Sound from a child's voice reaches the microphone of a handheld tutor through a 1.5 mm hole in the case, and must not mix with sound from the speaker inside. The part wanted joins that hole to the microphone, a 4×3 mm package with its port in the middle of its top. It sits in a 5×4 mm pocket, against a thin mesh whose face lies 1.35 mm from the microphone's top when the case is shut. The gap varies with moulding and soldering, the squeeze must not strain the board, and 50,000 are needed a year.

A flat block that filled the gap would either leak or press hard when the gap varies. So the body is 1.25 mm thick, just under the 1.35 mm gap, and a narrow bead 0.3 mm high runs round the bore on each face. Free, the part is 1.85 mm high; shut in, it loses 0.5 mm, or 27%, mostly in the beads, where it takes little force.

Silicone is soft and keeps its spring under lasting squeeze. The outline of 4.7 × 3.7 mm leaves 0.15 mm a side in the pocket, and the 1.5 mm bore carries on the case's hole without a step. It is pressed in a mould that parts at one face, so no flash crosses the sealing beads. Both faces are alike, so it can't go in upside down.

CAD program (build123d, mm):

```python
"""Microphone gasket. A sealing bead runs round the sound channel on each face."""

from build123d import *

MIC_PORT = 1.5
LENS_T, TAPE_T, FILM_T, LEDGE_T = 1.5, 0.2, 0.1, 1
DISPLAY_T = 2.1
DISPLAY_PLAY = 0.05
DISPLAY_CUSHION = (30, 46, 0.3)
POCKET_GAP = 0.15
RECESS_Z = -LENS_T - TAPE_T
LEDGE_Z = RECESS_Z - LEDGE_T
DISPLAY_Z = LEDGE_Z - DISPLAY_PLAY
BOARD_FRONT = DISPLAY_Z - DISPLAY_T - DISPLAY_CUSHION[2]
MIC, MIC_SEAT, MIC_BEAD, MIC_BEAD_LEFT = (4, 3, 1), (5, 4), 0.3, 0.05  # the gasket's beads, free and as they sit: 27% of its height is squeezed
MIC_GASKET_Z = BOARD_FRONT + MIC[2] + MIC_BEAD_LEFT
MIC_GASKET_T = LEDGE_Z - FILM_T - MIC_BEAD_LEFT - MIC_GASKET_Z


def level(z):
    return Plane.XY.offset(z)


with BuildPart() as gasket:
    with BuildSketch():
        RectangleRounded(MIC_SEAT[0] - 2 * POCKET_GAP, MIC_SEAT[1] - 2 * POCKET_GAP, 0.5)
    extrude(amount=MIC_GASKET_T)
    with BuildSketch(Plane.XZ):
        with Locations((MIC_PORT / 2 + 0.4, MIC_GASKET_T)):
            Trapezoid(0.6, MIC_BEAD, 60, align=(Align.CENTER, Align.MIN))
    bead = revolve(axis=Axis.Z)
    mirror(bead, about=level(MIC_GASKET_T / 2))
    Hole(MIC_PORT / 2)

result = gasket.part
```
